- The arm supplied with a servo: users screw wheels, sprockets or links to it.
- Datum: top of the output shaft, z = 0, on the axis.
- Shaft: acetal, 25-tooth spline, 5.9 mm over the teeth and 5.3 mm at the roots, with a raised gate mark possible on its end.
- Case: a fixed boss reaches up to z = -3.9.
- Retaining screw: 2.6 x 8, head 5.2 mm wide and 1.3 mm high. The shaft's pilot hole is 7.4 mm deep.
- Height limit: z = 6.4.
- Must offer a fixing at least 15 mm from the axis, for 1 kg.
- Stall torque 0.5 N m, either direction. Fitted by thumb, then screwed down.
- Indoor use; 200,000 a year.

Users drive small screws into the arms and knock them about, so the horn is moulded in tough nylon, PA6.

Four equal arms let a wheel be fixed evenly all round. Each has holes at 7.8, 10.8, 13.8 and 16.8 mm, the outer one beyond the 15 mm asked for. At stall, that hole sees 500 / 16.8 = 30 N. At the inner hole, 9 mm closer in, the arm is about 8 mm wide and 2.2 mm thick, and the stress is about 12 MPa.

The hub's socket takes 3.5 mm of spline and stays 0.4 mm above the boss. It is 0.03 mm tight, so the horn pushes on by thumb and stays put while the screw is started. A shallow relief over the shaft's end clears the gate mark.

The screw head sinks into a 2 mm counterbore, below the top face, so a wheel can lie flat on the arms.

The part in CadQuery (millimetres):

```python
"""Horn. z = 0 is the hub's lower end, 3.5 below the top of the shaft, and +z is up.

SPLINE_TOP, HORN_Z, HORN_TOP and HORN_SEAT_Z are heights above the base of the servo's case.
"""

import math
import cadquery as cq

EDGE_R = 0.3
SPLINE_TEETH, SPLINE_D, SPLINE_ROOT_D, SPLINE_TOP = 25, 5.9, 5.3, 46.3  # the 25T servo spline
SPLINE_GRIP = 0.03  # the horn's socket is so much smaller: it pushes on with a thumb, and stays while its screw is started
HORN_Z = 42.8
HORN_TOP = 49.6
HORN_T = 2.2
HORN_SPAN, ARM_TIP_R, ARM_TIP_TAPER, ARM_ROOT_W, ARM_ROOT_R = 39.4, 2.4, 13, 8.6, 1.8
HORN_HUB_D, HORN_FLARE = 8.8, 1
HORN_HOLES, HORN_HOLE_START, HORN_HOLE_PITCH = (1.5, 1.5, 1.2, 1.2), 7.8, 3
HORN_SEAT_D, HORN_SEAT_Z, HORN_GROOVE_D, HORN_GROOVE_W, HORN_GROOVE_H = 5.8, 47.6, 9.4, 0.8, 0.5
HORN_SCREW_CLEAR = 2.9
GATE_RELIEF_D, GATE_RELIEF_H = 4.5, 0.4  # in the horn, over the gate mark on the shaft's end


def polar(radius, radians):
    return radius * math.cos(radians), radius * math.sin(radians)


def spline_plan(grip=0):
    """Straight-sided serrations, with a flat on each tip and in each root."""
    step, tip_r, root_r = 2 * math.pi / SPLINE_TEETH, (SPLINE_D - grip) / 2, (SPLINE_ROOT_D - grip) / 2
    tooth = ((root_r, -0.4), (tip_r, -0.1), (tip_r, 0.1), (root_r, 0.4))
    points = [polar(r, (k + part) * step) for k in range(SPLINE_TEETH) for r, part in tooth]
    return cq.Workplane("XY").polyline(points).close()


plate_z, tip_x, taper, root = HORN_TOP - HORN_T - HORN_Z, HORN_SPAN / 2 - ARM_TIP_R, math.radians(ARM_TIP_TAPER), ARM_ROOT_W / 2
tip = (tip_x + ARM_TIP_R * math.sin(taper), ARM_TIP_R * math.cos(taper))
flank = cq.Edge.makeTangentArc(
    cq.Vector(tip[0], tip[1], 0),
    cq.Vector(-math.cos(taper), math.sin(taper), 0),
    cq.Vector(root, root, 0),
).positionAt(0.5)
arm = (
    cq.Workplane("XY", origin=(0, 0, plate_z))
    .moveTo(0, 0)
    .lineTo(root, -root)
    .threePointArc((flank.x, -flank.y), (tip[0], -tip[1]))
    .threePointArc((HORN_SPAN / 2, 0), tip)
    .threePointArc((flank.x, flank.y), (root, root))
    .close()
    .extrude(HORN_T)
)
star = arm
for angle in (90, 180, 270):
    star = star.union(arm.rotate((0, 0, 0), (0, 0, 1), angle))
star = (
    star.edges(cq.selectors.BoxSelector((-root - 1, -root - 1, 0), (root + 1, root + 1, 10), boundingbox=True))
    .fillet(ARM_ROOT_R)
    .faces(">Z")
    .edges()
    .fillet(EDGE_R)
)
hub = (
    cq.Workplane("XZ")
    .polyline([
        (0, 0),
        (HORN_HUB_D / 2 - 0.1, 0),
        (HORN_HUB_D / 2, plate_z - HORN_FLARE),
        (HORN_HUB_D / 2 + HORN_FLARE, plate_z),
        (0, plate_z),
    ])
    .close()
    .revolve(360, (0, 0, 0), (0, 1, 0))
)
horn = star.union(hub)

# splined socket
horn = horn.cut(spline_plan(SPLINE_GRIP).extrude(SPLINE_TOP - HORN_Z))
horn = horn.cut(cq.Workplane("XY").circle(GATE_RELIEF_D / 2).extrude(SPLINE_TOP - HORN_Z + GATE_RELIEF_H))
mouth = cq.Workplane(obj=cq.Solid.makeCone(SPLINE_ROOT_D / 2 + 0.5, SPLINE_ROOT_D / 2, 0.5))
horn = horn.cut(mouth)

horn = (
    horn.faces(">Z")
    .workplane(origin=(0, 0, 0))
    .cboreHole(HORN_SCREW_CLEAR, HORN_SEAT_D, HORN_TOP - HORN_SEAT_Z)
)
for k, d in enumerate(HORN_HOLES):
    horn = (
        horn.faces(">Z")
        .workplane(origin=(0, 0, 0))
        .polarArray(HORN_HOLE_START + k * HORN_HOLE_PITCH, 0, 360, 4)
        .hole(d)
    )
horn = (
    horn.faces(">Z")
    .workplane(origin=(0, 0, 0))
    .circle(HORN_GROOVE_D / 2)
    .circle(HORN_GROOVE_D / 2 - HORN_GROOVE_W)
    .cutBlind(-HORN_GROOVE_H)
)

result = horn
```
